The robot's battery sits on a flat steel tray and must stay put when the robot brakes or falls over. Please design what holds it down.

Take the tray's top, under the battery's centre, as datum. The battery is 196 (x) × 150 (y) × 84 mm and weighs 3.7 kg. It rests on a foam pad that is 6 mm thick and works at 4 mm; a second pad, 150 × 40 mm, goes on top. The tray has M4 threads at x ±116, y ±10. Two terminals, 10 mm thick, stick out of the +y side at x -30 and -55, up to 73 mm above the tray. A deck lies 102 mm above the tray.

Braking gives 11 N sideways, a fall 36 N in any direction. The battery must lift out once this part is off. We need 30 a year.

The part has to press on foam from above and stop the battery sliding both ways, with only 102 mm of height. I cut it from 2 mm S235 as a cross and bend it, so one blank does both jobs; no tool is needed for 30 a year.

The main band is 40 mm wide, like the pad. Its inside height is 84 + 2 × 4 = 92 mm, so tightening the screws squeezes both pads to 4 mm and no further. The top ends up at 94 mm, 8 mm under the deck. The legs stand 2 mm clear of the battery's ends.

Two ears, 30 mm wide, reach down over the long sides, also with 2 mm of play. They end at x ±15, which leaves 10 mm to the nearer terminal.

The feet run out to x ±125 and have four 4.5 mm holes for the M4 screws. All bends have a 2 mm inside radius. The strap is powder-coated.

The model, in build123d:

```python
"""Battery strap. Drawn on its back. It grips the battery between two foam pads."""

import math
from build123d import *

DOWN = (Align.CENTER, Align.CENTER, Align.MAX)


def corners(x, y):
    return [(x, y), (-x, y), (-x, -y), (x, -y)]


CLEAR = {2: 2.4, 2.5: 2.9, 3: 3.4, 4: 4.5, 5: 5.5, 6: 6.6, 8: 9}  # ISO 273 medium


def drill(d, depth, spots, at=Plane.XY, sink=0):
    """Holes from the plane at down to depth; sink is the countersunk screw's size."""
    with Locations(at):
        with Locations(*spots):
            Cylinder(d / 2, depth, align=DOWN, mode=Mode.SUBTRACT)
            if sink:
                Cone(d / 2, 1.12 * sink, 1.12 * sink - d / 2, align=DOWN, mode=Mode.SUBTRACT)


def facing(z, way=1):
    """The plane at height z whose holes go down, or with way -1 go up; x and y keep their sense if y is mirrored."""
    return Plane((0, 0, z), (1, 0, 0), (0, 0, way))


def strip(path, t, y0, y1):
    """Sheet of thickness t from y0 to y1, bent at right angles along the middle line path (x, z)."""
    path = [Vector(p) for p in path]
    normals = [(b - a).normalized().rotate(Axis.Z, 90) * (t / 2) for a, b in zip(path, path[1:])]
    shifts = [normals[0], *(a + b for a, b in zip(normals, normals[1:])), normals[-1]]
    with BuildSketch() as section:
        with BuildLine():
            Polyline(*(p + s for p, s in zip(path, shifts)), *(p - s for p, s in zip(path[::-1], shifts[::-1])), close=True)
        make_face()
        for k in range(1, len(path) - 1):
            left = math.copysign(1, normals[k - 1].cross(normals[k]).Z)
            for side, radius in ((left, t), (-left, 2 * t)):
                fillet(section.vertices().sort_by_distance(path[k] + shifts[k] * side)[0], radius)
    return Solid.extrude(Plane.XZ.offset(-y0) * section.face(), (0, y1 - y0, 0))


BATTERY_PAD = (150, 40, 6)


def squeezed(pad):
    return pad[2] * 2 / 3


BATTERY = (196, 150, 84)
BATTERY_PLAY = 2
STRAP_T = 2
STRAP_W = 40
STRAP_H = BATTERY[2] + 2 * squeezed(BATTERY_PAD) + STRAP_T
STRAP_X = BATTERY[0] / 2 + BATTERY_PLAY + STRAP_T + 23  # to the ends of its feet
STRAP_SCREWS = corners(STRAP_X - 9, 10)

m, x, foot = STRAP_T / 2, BATTERY[0] / 2 + BATTERY_PLAY + STRAP_T / 2, STRAP_H - STRAP_T / 2
with BuildPart() as strap:
    add(strip([(-STRAP_X, foot), (-x, foot), (-x, m), (x, m), (x, foot), (STRAP_X, foot)], STRAP_T, -STRAP_W / 2, STRAP_W / 2))
    y = BATTERY[1] / 2 + BATTERY_PLAY + m
    add(strip([(-y, 24), (-y, m), (y, m), (y, 24)], STRAP_T, -15, 15).rotate(Axis.Z, 90))  # ears over the battery's long sides
    drill(CLEAR[4], STRAP_T, STRAP_SCREWS, facing(foot + m))

result = strap.part
```
